A spraying drone carries its satellite antenna on a thin mast, clear of the power wiring. Please design the piece that joins the two.

Take the centre of the mast's top end as datum, z up. The mast is a plain 6 mm aluminium rod. The antenna is a 40 g disc, 60 mm across and 13 mm high, with a flat underside 56 mm across and no screw holes. It sits level and central on the mast. Its 3 mm cable leaves the underside straight down, 19 mm from the centre, and must not be pinched.

The antenna also contains a compass, so nothing magnetic may come near it. Allow for 4 N in any direction from vibration and hard landings, and for rain and spray mist. We need 200 a year.

The antenna offers only a flat face and the mast only a plain end, so I bond both and give each joint enough surface. A disc 30 mm across and 3 mm thick gives about 700 mm² under the antenna. Its edge stays 2.5 mm clear of the cable.

Below the disc a socket takes the last 9 mm of the mast. Its bore is 6.2 mm, which leaves 0.1 mm all round for adhesive. The outside tapers from 12 mm at the disc to 10 mm at the mouth, so the wall is thickest where a side load bends it most. The rod's end stops against the disc, which sets the height without a gauge.

PA12 is non-magnetic and stands rain. At 200 a year a mould for such a small piece does not pay, so it is printed in nylon powder.

CAD program (OpenSCAD, mm):

```openscad
// Antenna seat.

$fn = 96;

MAST_D = 6;
PUCK_SEAT_D = 30;
PUCK_SEAT_T = 3;

// A body of revolution about z from (diameter, z) corners.
module spun(profile) {
    rotate_extrude()
        polygon([for (p = profile) [p[0] / 2, p[1]]]);
}

spun([
    [0, 0],
    [MAST_D + 0.2, 0],
    [MAST_D + 0.2, -9],
    [10, -9],
    [12, 0],
    [PUCK_SEAT_D, 0],
    [PUCK_SEAT_D, PUCK_SEAT_T],
    [0, PUCK_SEAT_T]
]);
```
